A washing lance's nozzle is turned by a small gearbox with a hollow output, and this piece carries both water and rotation through it. The gearbox is 90 mm high with a 14.03 mm bore. Its output sleeve reaches 12 mm below its lower face, and an M5 set screw sits in the sleeve, 6 mm below that face. A swivel with a female G1/4 thread, 13 mm deep, begins 1 mm above the upper face. A hose fitting, also female G1/4 and 12 mm deep, begins 16 mm below the lower one. Water is at 210 bar, and the drive is rated at 8 N m and peaks at 25 N m. It is wet inside and out, and 60 are needed a year.

Pressure and bore fix the section between them. Ground 304 bar, 14 mm to h9, slides into the gearbox as it comes, and is drilled 7 mm from both ends. Drawn tube would save the drilling, but it may be 0.1 mm oversize, and then it doesn't enter the 14.03 mm bore. The weakest place is the root of the G1/4 thread, about 11.4 mm across: the hoop stress there is 21 × (5.7² + 3.5²) / (5.7² − 3.5²) = 46 MPa.

The length is 132 mm, with 15 mm of thread at each end, so both fittings screw on fully and stay clear of the gearbox's sleeve.

A seat 11 mm long, 6 wide and 1 deep is milled for the set screw, which then bears on a flat and not on the round. It leaves 2.5 mm of wall. Whether one screw holds the drive's rated 8 N m is still to be tested. It won't hold the 25 N m peak: an M5 set screw holds about 2.4 kN, which at the flat, 6 mm from the axis, makes 14 N m. If the nozzle jammed at that peak, the spindle would slip in the sleeve, and the nozzle would then point the wrong way. A key would hold, but its seat would be 3 mm deep and leave only 0.5 mm of wall over the water. So the drive board's designer is asked to limit the nozzle motor's current to what gives 8 N m at the spindle. A jammed nozzle then stalls the motor, and by this sum the screw holds 14 / 8 = 1.75 times as much.

CAD program (FreeCAD, mm):

```python
"""Nozzle spindle.

z points up, towards the swivel. The gearbox's faces lie at z = -176 and z = -86, so the origin is 86 mm above the upper one.
"""

import FreeCAD as App
import Part
from FreeCAD import Vector

LEFT = Vector(1, 0, 0)
UP = Vector(0, 0, 1)


G14 = 13.16
PORT_DEPTH = 12
ANGLE_GEAR_Z = (-176, -86)
STEM_Z = (-204, -72)
PIPE_D = 14
STEM_FLAT_Z = ANGLE_GEAR_Z[0] - 6


def turned(profile):
    """Revolves (radius, z) corners about the z axis."""
    points = [Vector(r, 0, z) for r, z in profile]
    face = Part.Face(Part.makePolygon(points + points[:1]))
    return face.revolve(Vector(0, 0, 0), UP, 360)


def stepped(steps, bore=0, edge=0.5):
    """The profile of a shaft from (diameter, from, to) steps, with both ends chamfered."""
    side = [(d / 2, z) for d, *ends in steps for z in ends]
    (r0, z0), (r1, z1) = side[0], side[-1]
    return [(bore / 2, z0), (r0 - edge, z0), (r0, z0 + edge), *side[1:-1], (r1, z1 - edge), (r1 - edge, z1), (bore / 2, z1)]


def slot(place, length, width, depth):
    """A round-ended slot along the x of place, down its -z."""
    r = width / 2
    x = length / 2 - r
    wire = Part.Wire([
        Part.LineSegment(Vector(-x, -r, 0), Vector(x, -r, 0)).toShape(),
        Part.Arc(Vector(x, -r, 0), Vector(x + r, 0, 0), Vector(x, r, 0)).toShape(),
        Part.LineSegment(Vector(x, r, 0), Vector(-x, r, 0)).toShape(),
        Part.Arc(Vector(-x, r, 0), Vector(-x - r, 0, 0), Vector(-x, -r, 0)).toShape(),
    ])
    solid = Part.Face(wire).extrude(Vector(0, 0, -depth))
    return solid.transformed(place.toMatrix())


def key_seat(z, diameter, depth):
    """The floor of a keyway on the +x side of a shaft along z."""
    return App.Placement(Vector(diameter / 2 - depth, 0, z), App.Rotation(UP, LEFT.cross(UP), LEFT, "ZXY"))


low, high = STEM_Z
part = turned(stepped([(G14, low, low + PORT_DEPTH + 3), (PIPE_D, low + PORT_DEPTH + 3, high - PORT_DEPTH - 3), (G14, high - PORT_DEPTH - 3, high)], 7, 1))
part = part.cut(slot(key_seat(STEM_FLAT_Z, PIPE_D, 1), 11, 6, -2))  # the set screw's seat

result = part
Part.show(result)
```
